This piece closes the motor end of a steel gear housing and carries a bought gearhead on the joint's axis. The datum is the housing's end face.

- **Housing:** bore 88 mm, 4 mm deep; eight M4 threads on a 96 mm circle, the first at 22.5°. A turning carrier plate, 22 to 80 mm across, lies 3.4 mm below the face.
- **Gearhead:** body 56 mm, pilot 32 mm across and 6 mm long, four M4 threads on a 44 mm circle at 0°, 90°, 180° and 270°.
- **Motor cover:** its 3 mm flange, 85 to 102.8 mm across, is clamped on top by the housing's eight screws.

The whole unit must pass a 103 mm bore. The gearhead reacts with 53 N m at peak. Temperatures go down to −40 °C. Six a year.

The cover's real task is to keep the gearhead on the housing's axis. A 3 mm spigot centres it in the 88 mm bore and stays 0.4 mm off the turning plate. The gearhead's pilot sits in a 32 mm bore turned on the same axis.

I use 42CrMo4, a steel like the housing. An aluminium spigot would shrink about 0.06 mm more at −40 °C, twice the 0.03 mm clearance it is centred by.

The flange is 6 mm thick and 102.8 mm across, so it passes the 103 mm bore. Standard heads on the eight outer screws would not: 7 mm across on the 96 mm circle, they reach 103 mm and leave no clearance, and knurled ones reach up to 103.2 mm. So I have those heads turned down to 6.5 mm, which brings them to 102.5 mm and still leaves each a seat 1 mm wide round its 4.5 mm hole. The gearhead's screws must go in from the gear side. Their heads sink into 8 mm counterbores 4.5 mm deep, clear of the carrier plate, with 4.5 mm of steel left under each. They carry 53 / (4 × 0.022) = 600 N each, and the eight outer screws 140 N. It is a plain turned disc with drilled holes.

CAD program (build123d, mm):

```python
"""Large input cover. z runs along the joint's axis toward the motor; the housing's end face, the datum, lies at z = 71."""

import math
from types import SimpleNamespace as Sizes
from build123d import *

KNUCKLE_RISE = 46
EASE = 0.4  # chamfer on turned edges
SLIP = 0.015
CLEAR = {2.5: 2.9, 3: 3.4, 4: 4.5, 5: 5.5, 6: 6.6, 8: 9}
DRUM_WIDTH = 75
DRUM_WALL = 2
RIM_T = 3
RIM_SKIRT = 5
RESOLVER_W = 14
HEATER_STEP = 0.4
RING_TEETH = 84
OUTPUT_STAGE = Sizes(sun=28, planet=28, planets=4, cap=6)
INPUT_STAGE = Sizes(sun=18, planet=33, planets=3, cap=4)
FLOAT = 0.3
CARRIER_T = 8
COVER_T = 6
SPIGOT = 3
COVER_SCREWS = 8
GEARHEAD_PILOT = 16
GEARHEAD_HOLES = 22


def actuator_sizes(**given):
    """Adds the stations along the axis that follow from the given widths."""
    s = Sizes(**given)
    s.resolver = (s.race_front + s.rows * s.race_w, s.race_front + s.rows * s.race_w + RESOLVER_W)
    s.race_back = s.resolver[1] + s.rows * s.race_w
    s.front = s.race_front - 1
    s.retainer_face = s.front - s.retainer_t
    s.nut_face = s.race_front - s.nut_t
    s.thread_r, s.seal_r = s.shaft_r - 0.5, s.shaft_r - 1.5
    s.plate_face = s.race_back + s.plate_t
    s.cap_at = s.plate_face + s.wide + 2 * FLOAT
    s.carrier_at = s.cap_at + OUTPUT_STAGE.cap + 1.4
    s.input_cap_at = s.carrier_at + CARRIER_T + s.narrow + 2 * FLOAT
    s.back = s.input_cap_at + INPUT_STAGE.cap + 0.4 + SPIGOT
    s.gearhead_at = s.back + COVER_T
    s.motor_at = s.gearhead_at + s.gearhead
    s.carrier_r = (RING_TEETH / 2 - 2) * s.module
    s.hub_at = s.out - s.collar_t
    s.nose, s.stop_r = s.nut_face - s.seal_w - 2, s.nose_r + 4.5
    s.drum_face = s.hub_at - s.drum_gap
    s.disc_face = s.drum_face - DRUM_WIDTH + RIM_T
    s.link_plane = s.disc_face - KNUCKLE_RISE
    s.hub_flange_r, s.skirt_r = s.core_r + 10, s.drum_r - DRUM_WALL - RIM_SKIRT
    s.tail_r = s.body_r - HEATER_STEP
    return s


LARGE = actuator_sizes(
    name="Large", ratio=7500, rated=1040, peak=1140, speed=3,
    body_r=51.5, flange_r=62.5, bolt=5, bolt_r=57.5, bolt_length=25, retainer_t=8.5, nose_r=48, out=-72, collar_t=8, drum_gap=2, flange_t=8,
    shaft_r=37.5, race_r=47.5, race_w=10, rows=2, race_front=-57, nut_t=6, seal_w=6, relief_r=44,
    module=1, plate_t=6, wide=30, narrow=14, pin=12, pin_lengths=(45, 26), post_pin=6, post_screw=4, sun_hex=21, drive_hex=9, flange_pin=24, gearhead=56,
    cover_screw=4, cover_screw_r=48, cover_screw_length=16, cover=[(44, 88), (36.5, 96), (36.5, 158), (27.5, 158), (27.5, 210)],
    barrel_r=54.5, barrel_top=41, neck_half=41, neck_x=70, neck_bore=30, ear_r=68, ears=[22.5 * k for k in range(2, 15)],
    hub_r=40, core_r=35, hub_bolt=8, hub_bolt_r=27, hub_bolt_length=110, hub_thread=17, pilot_r=18, dowel=8, dowels=4, drum_r=107.5, exit_r=82.5, turns=3, bulge=19, standoff_screw=45)


def polar(r, angle):
    return (r * math.cos(math.radians(angle)), r * math.sin(math.radians(angle)))


def circle_of(r, count, start=0):
    return [polar(r, start + 360 * k / count) for k in range(count)]


def level(z, facing=1):
    """The plane at height z; it keeps x, and keeps y too if it faces up."""
    return Plane((0, 0, z), x_dir=(1, 0, 0), z_dir=(0, 0, facing))


def sense(corners):
    return 1 if sum(a.cross(b).Z for a, b in zip(corners, corners[1:] + corners[:1])) > 0 else -1


def eased(points, by=EASE):
    """A turned section (r, z) with every square outside corner chamfered."""
    corners = [Vector(*p) for p in points]
    way, out = sense(corners), []
    for a, b, c in zip(corners[-1:] + corners[:-1], corners, corners[1:] + corners[:1]):
        come, go = (b - a).normalized(), (c - b).normalized()
        cut = min(by, 0.4 * (b - a).length, 0.4 * (c - b).length)
        out += [b - come * cut, b + go * cut] if b.X > 0 and come.cross(go).Z * way > 0.99 else [b]
    return [(round(p.X, 3), round(p.Y, 3)) for p in out]


def outline(points, radius=0):
    """A polygon as a face, with rounded corners if a radius is given."""
    corners = [Vector(*p) for p in points]
    face = Face(Wire.make_polygon(corners[::sense(corners)]))
    return face.fillet_2d(radius, face.vertices()) if radius else face


def spin(section, mode=Mode.ADD, at=Location()):
    """Revolves a section about z: its corners (r, z), or its face."""
    add(at * Solid.revolve(Plane.XZ * (section if isinstance(section, Face) else outline(section)), 360, Axis.Z), mode=mode)


def sink(plane, points, section):
    tool = Solid.revolve(Plane.XZ * outline(section), 360, Axis.Z)
    add([plane.location * Pos(*p) * tool for p in points], mode=Mode.SUBTRACT)


def drill(plane, points, d, depth):
    """Plain holes from a plane into the work."""
    sink(plane, points, [(0, 0), (d / 2, 0), (d / 2, -depth), (0, -depth)])


def cover_holes(s):
    return circle_of(s.cover_screw_r, COVER_SCREWS, 22.5)


def input_cover_section(s):
    inside, bore = s.back - SPIGOT, GEARHEAD_PILOT + SLIP
    return eased([(bore, inside), (s.relief_r - SLIP, inside), (s.relief_r - SLIP, s.back), (s.body_r - 0.1, s.back), (s.body_r - 0.1, s.gearhead_at), (bore, s.gearhead_at)])


s = LARGE

with BuildPart() as p:
    spin(input_cover_section(s))
    drill(level(s.gearhead_at), cover_holes(s), CLEAR[s.cover_screw], COVER_T)  # for screws with heads turned down to 6.5, which pass the 103 bore
    drill(level(s.gearhead_at), circle_of(GEARHEAD_HOLES, 4), CLEAR[4], COVER_T + SPIGOT)
    drill(level(s.back - SPIGOT, -1), circle_of(GEARHEAD_HOLES, 4), 8, 4.5)

result = p.part
```
